This is the main half of a robot's thigh; one shape should serve both legs. Datum: hip axis along x, with x toward the lid, y rearward, z up.

It holds two servos, each 41 x 21 x 27 mm, with shafts at z 0 and z −65, each 10.5 mm from its case's end, and tails facing. Cases lie between x ±13.5. Each has an 18 mm horn turning at x −17.6 to −20.6, and two M2 holes in that face, 19.5 mm from the shaft toward the tail and 8 to either side. Each stalls at 1.2 N m.

Fork cheeks stand at x ±19.7. Anything within 17 mm of either axis clears the neighbours. A lid closes the outer side from x 16.2; its 2.2 mm pegs reach in to x 14, 11.6 mm from each axis. Three-wire leads, 3 mm thick, leave at the back near both axes. 200 a year, in a robot that falls often.

The thigh is a tray that the two servos drop into. I sinter it in PA12, because ribs, bosses and openings on several sides would need a costly mould.

With its lid it is 38.4 mm wide, 0.5 clear of each cheek, and 28 deep with round ends of 14 mm radius about both axes, so it turns freely in its forks. The wall is 1.2 mm, which leaves the lid's pegs 0.1 of play in the round ends.

Thin ribs guide each case with 0.2 mm a side, and a 3.6 mm stop fills the space between the tails. Four M2 screws pass through bosses that reach the cases, with 2 mm under each recessed head. If one servo's two screws took its whole stall torque, each would carry 1,200 / 16 = 75 N, or 75 / (2 x 2) = 19 MPa on the plastic.

The horns turn in 19 mm holes. Openings at the back, near both ends, pass the leads. Turned upside down, the same piece fits the other leg.

The part in FreeCAD (millimetres):

```python
"""Thigh."""

import FreeCAD as App
import Part
from FreeCAD import Vector

LEG_LINK = 65
NOSE, TAIL, CASE = 10.5, 30.5, 13.5      # servo: half its width, axis to tail, half its height
MOUNT_X = 19.5
MOUNT_Y = 8
FIT = 0.2
GRIP = 2                                 # plastic under a screw's head
POCKET, CRADLE = NOSE + FIT, CASE + GRIP
HORN_D = 18
CHEEK_IN = 19.7
INNER = CHEEK_IN - 0.5                   # half width of a link that swings in a fork
CLEAR = 2.4
SPOT = 4.4
THIGH_R, THIGH_EDGE, THIGH_SPLIT = 14, 3, 16.2
SKIN = 1.2
SEAM = 0.1
X = Vector(1, 0, 0)
BOTH = (1, -1)


def pm(size):
    return (-size, size)


def block(x, y, z):
    return Part.makeBox(x[1] - x[0], y[1] - y[0], z[1] - z[0], Vector(x[0], y[0], z[0]))


def rod(points, way, d, length):
    """A boss or a hole that starts at each point."""
    return [Part.makeCylinder(d / 2, length, Vector(*p), way) for p in points]


def screw_holes(seats, out, grip, recess=12, d=CLEAR):
    """A clearance hole under each head's seat, and a counterbore over it."""
    return rod(seats, out * -1, d, grip + 0.3) + rod(seats, out, SPOT, recess)


def capsule(r, x, edge):
    """A long round-ended body around both axes, with its edge at the low x rounded."""
    low, high = x
    a, b = Vector(low, r, 0), Vector(low, -r, 0)
    c, d = Vector(low, -r, -LEG_LINK), Vector(low, r, -LEG_LINK)
    wire = Part.Wire([
        Part.Arc(a, Vector(low, 0, r), b).toShape(),
        Part.LineSegment(b, c).toShape(),
        Part.Arc(c, Vector(low, 0, -LEG_LINK - r), d).toShape(),
        Part.LineSegment(d, a).toShape(),
    ])
    body = Part.Face(wire).extrude(Vector(high - low, 0, 0))
    return body.makeFillet(edge, [e for e in body.Edges if e.CenterOfMass.x < low + 0.01])


THIGH_SCREWS = [(y, z) for y in pm(MOUNT_Y) for z in (-MOUNT_X, MOUNT_X - LEG_LINK)]


def thigh():
    """From the hip pitch axis; it is the same upside down, for the other leg."""
    r, inside = THIGH_R, INNER - SKIN
    shell = capsule(r, (-INNER, THIGH_SPLIT - SEAM), THIGH_EDGE)
    room = capsule(r - SKIN, (-inside, THIGH_SPLIT + 5), THIGH_EDGE - SKIN)
    shell = shell.cut(room)

    adds = [block((-inside, 0), pm(3), (TAIL + FIT - LEG_LINK, -TAIL - FIT))]   # stop between the two servos
    for s in BOTH:   # ribs that locate them
        near, y, far = s * POCKET, s * (POCKET + 1.2), s * (POCKET + 2.4)
        for z in (-4, -15, 15 - LEG_LINK, 4 - LEG_LINK):
            corners = [(1 - inside, near), (1, near), (3, y), (3, far), (1 - inside, far)]
            points = [Vector(u, v, z - 0.6) for u, v in corners]
            rib = Part.Face(Part.makePolygon(points + points[:1]))
            adds.append(rib.extrude(Vector(0, 0, 1.2)))
    adds += rod([(-CASE, y, z) for y, z in THIGH_SCREWS], X * -1, 6.6, inside - CASE + 0.5)
    shell = shell.multiFuse(adds).removeSplitter()

    cuts = screw_holes([(-CRADLE, y, z) for y, z in THIGH_SCREWS], X * -1, GRIP)
    cuts += rod([(-CASE, 0, z) for z in (0, -LEG_LINK)], X * -1, HORN_D + 1, 8)
    for z in (5, -LEG_LINK - 5):
        slot = block((7, inside - 0.6), (6, r + 1), (z - 3.5, z + 3.5))   # the leads pass at the back
        cuts.append(slot.makeFillet(1.5, [e for e in slot.Edges if e.BoundBox.YLength > 1]))
    return shell.cut(cuts).removeSplitter()


result = thigh()
Part.show(result)
```
